Round the top of a climbing machine runs a lattice railing, for display only. Its standard panels are 342 mm long, 230 mm high and 3 mm thick, with 9 mm chords, 7 mm web bars and a diamond pattern. They don't fill the sides evenly: five of them between corner posts 2,240 mm apart leave 530 mm, and seven in 2,924 mm leave the same. This part fills that remainder, two a side on all four sides, so eight a year. On the two long sides it stands on small arms; on the two short sides it has none under it, and hangs between a standard panel and the corner post. It is joined to its neighbours end to end, and carries only the railing's own weight. It must look like part of the same lattice.

Half of 530 mm is 265 mm, and that is the panel's length. Height and thickness follow the neighbours, so the chords run through in line. It is cut by laser from 3 mm S235, with no loose bars to fit, then welded in and painted.

One diamond, 160 mm wide, stands between two posts. Its bars are 7 mm wide and the chords 9 mm, as next door. At the diamond's corners the bars meet in small gussets, 24 x 38 mm on the posts and 40 x 18 mm on the chords.

A further post stands 110 mm either side of the middle, between the diamond and the end post. Each top corner has a peg, 5 mm wide and 10 mm high, which the railing doesn't use. With no load but the railing's weight, the outline is free to follow the pattern.

The part in build123d (millimetres):

```python
"""Short panel."""

from math import atan2, degrees, hypot
from build123d import *

TRUSS_H = 230
PANEL_T = 3
SHORT_PANEL_L = 265
CHORD, WEB_BAR = 9, 7
CHORD_GUSSET, POST_GUSSET = (40, 18), (24, 38)
SHORT_DIAMOND = 160
PEG_W = 5
PEG_H = 10
PEG_IN = 11
CORNERS = ((-1, -1), (1, -1), (1, 1), (-1, 1))
UP = (0, 0, 1)


def plate(outline, thickness, *hole_sets):
    """A flat piece on z = 0; each hole set gives the places of each diameter."""
    with BuildPart() as piece:
        extrude(outline, amount=thickness, dir=UP)
        for holes in hole_sets:
            for diameter, spots in holes.items():
                with Locations(*spots):
                    Hole(diameter / 2)
    return piece.part


def gusset_spots(diamond, centres):
    """From a panel's middle: the gussets on its posts, and those on its chords."""
    up = (TRUSS_H - CHORD_GUSSET[1]) / 2 - CHORD
    return sorted({(x + i * diamond / 2, 0) for x in centres for i in (-1, 1)}), [(x, j * up) for x in centres for j in (-1, 1)]


def truss_outline(length, diamond, centres, posts=()):
    """A Bailey panel: two chords, end posts, and diamonds between posts, gusseted at their corners; a peg stands up at each end."""
    clear = TRUSS_H - 2 * CHORD
    slope, diagonal = degrees(atan2(clear, diamond)), hypot(clear, diamond) / 2
    on_posts, on_chords = gusset_spots(diamond, centres)
    with BuildSketch() as outline:
        with Locations((PEG_IN - length / 2, TRUSS_H), (length / 2 - PEG_IN, TRUSS_H)):
            Rectangle(PEG_W, PEG_H, align=(Align.CENTER, Align.MIN))
        with Locations((0, TRUSS_H / 2)):
            Rectangle(length, TRUSS_H)
            Rectangle(length - 2 * WEB_BAR, clear, mode=Mode.SUBTRACT)
            with Locations(*on_posts, *[(x, 0) for x in posts]):
                Rectangle(WEB_BAR, TRUSS_H)
            with Locations(*on_posts):
                Rectangle(*POST_GUSSET)
            with Locations(*on_chords):
                Rectangle(*CHORD_GUSSET)
            for i, j in CORNERS:
                with Locations(*[(x + i * diamond / 4, j * clear / 4) for x in centres]):
                    Rectangle(diagonal, WEB_BAR, rotation=-i * j * slope)
    return outline.sketch


result = plate(truss_outline(SHORT_PANEL_L, SHORT_DIAMOND, (0,), posts=(-110, 110)), PANEL_T)
```
